A belt inside a robot's forearm is tightened by moving its gearmotor, which needs an adjustable mount. Datum: the gearmotor's axis, x along the belt toward the driven pulley.

- Gearmotor, in a window of the wall: 40 mm pilot, 3 mm high, four M5 threads on a 52 mm circle at 45°.
- Forearm wall: a machined face with M5 threads at (±45, ±22) and an M4 thread at (45, 0).
- An eccentric, 13.9 mm across with 1.5 mm of throw, turns about the M4 screw and must push the mount along x only.
- The belt runs 16 mm above the wall. Screw heads 5 mm high on 1 mm washers must stay under it.
- The belt's pulley on the gearmotor's shaft starts 14 mm above the wall. It is 51 mm across at the belt's pitch line and 55 mm at its flange, which covers the heads of the gearmotor's own screws.
- Belt pull: 1.6 kN at peak.
- Travel: ±1.5 mm.
- The face is 106 x 74 mm; beyond it the wall lies lower.
- 20 a year.

Eight millimetres of plate puts the screw heads at 8 + 1 + 5 = 14 mm, 2 mm under the belt. The gearmotor's own screws go in without washers: their heads end at 8 + 5 = 13 mm, 1 mm under the pulley. I mill it from 6061, since the pilot bore must be true to the face and the slots need clean sides.

The four fixing slots are 5.5 mm wide and allow ±1.5 mm along the belt. The slot for the eccentric lies across it: 14 mm wide, so the eccentric drives the plate along x, and 18 mm long, so its sideways swing of ±1.5 mm stays free.

Once tight, the plate holds by friction. Four M5 screws at about 5 kN each give 4 x 5 x 0.15 = 3 kN, against 1.6 kN of pull. At peak that pull is all in one strand, 25 mm off the axis, so it also twists the plate with 1.6 x 25 = 40 N m, or 0.2 kN at each screw, 50 mm out. With its 0.4 kN of the pull, each screw has at most 0.6 kN to hold, and its friction gives 5 x 0.15 = 0.75 kN. The outline is 110 x 72 mm with 8 mm corners. The gearmotor's pilot sits in a 40 mm bore, with four clearance holes round it.

The part in FreeCAD (millimetres):

```python
"""Gearhead plate."""

import math
import FreeCAD as App
import Part
from FreeCAD import Vector

EDGE = 0.5  # lead-in at the bore's mouth
GEARHEAD_PILOT = 40
GEARHEAD_PCD = 52
MOUNT_T = 8
MOUNT_W = 72
MOUNT_L = 104
MOUNT_SLOTS = (45, 22)
ECCENTRIC_D, ECCENTRIC_THROW = 14, 1.5
CLEARANCE = {3: 3.4, 4: 4.5, 5: 5.5, 6: 6.6, 8: 9, 10: 11, 12: 13.5}


def sin(degrees):
    return math.sin(math.radians(degrees))


def cos(degrees):
    return math.cos(math.radians(degrees))


def bolt_circle(pcd, count, first=0):
    return [(pcd / 2 * cos(first + 360 * k / count), pcd / 2 * sin(first + 360 * k / count)) for k in range(count)]


def corners(x, y):
    return [(x, y), (-x, y), (-x, -y), (x, -y)]


def lead_bore(d, depth):
    """A bore with a lead-in at its mouth."""
    bore = Part.makeCylinder(d / 2, depth + 2, Vector(0, 0, -1))
    lead = Part.makeCone(d / 2 + 2 * EDGE, d / 2 - EDGE, 3 * EDGE, Vector(0, 0, -EDGE))
    return bore.fuse(lead)


def oblong(length, width, radius):
    plate = Part.makeBox(length, width, MOUNT_T, Vector(-length / 2, -width / 2, 0))
    upright = [e for e in plate.Edges if e.BoundBox.ZLength > MOUNT_T / 2]
    return plate.makeFillet(radius, upright)


def slot(at, travel, d, angle=0):
    h, r = travel / 2, d / 2
    a, b, c, e = Vector(-h, -r, 0), Vector(h, -r, 0), Vector(h, r, 0), Vector(-h, r, 0)
    wire = Part.Wire([
        Part.LineSegment(a, b).toShape(),
        Part.Arc(b, Vector(h + r, 0, 0), c).toShape(),
        Part.LineSegment(c, e).toShape(),
        Part.Arc(e, Vector(-h - r, 0, 0), a).toShape(),
    ])
    cutter = Part.Face(wire).extrude(Vector(0, 0, MOUNT_T + 2))
    cutter.rotate(Vector(0, 0, 0), Vector(0, 0, 1), angle)
    cutter.translate(Vector(at[0], at[1], -1))
    return cutter


def clear(at, size, depth):
    return Part.makeCylinder(CLEARANCE[size] / 2, depth + 2, Vector(at[0], at[1], -1))


MOUNT_SCREWS = corners(*MOUNT_SLOTS)


def mount_blank(slots, length, width=MOUNT_W):
    """A plate for a motor or gearhead. Its slots set the belt's tension."""
    return oblong(length, width, 8).cut([slot(at, 2 * ECCENTRIC_THROW, CLEARANCE[5]) for at in slots])


def wrist_blank():
    """An eccentric in the cross slot draws the belt tight."""
    blank = mount_blank(MOUNT_SCREWS, MOUNT_L + 6)
    return blank.cut(slot((MOUNT_SLOTS[0], 0), 2 * ECCENTRIC_THROW + 1, ECCENTRIC_D, 90))


GEARHEAD_SCREWS = bolt_circle(GEARHEAD_PCD, 4, 45)
GEARHEAD_HOLES = [clear(p, 5, MOUNT_T) for p in GEARHEAD_SCREWS]

piece = wrist_blank()
piece = piece.cut(lead_bore(GEARHEAD_PILOT, MOUNT_T))
piece = piece.cut(GEARHEAD_HOLES)

result = piece.removeSplitter()
Part.show(result)
```
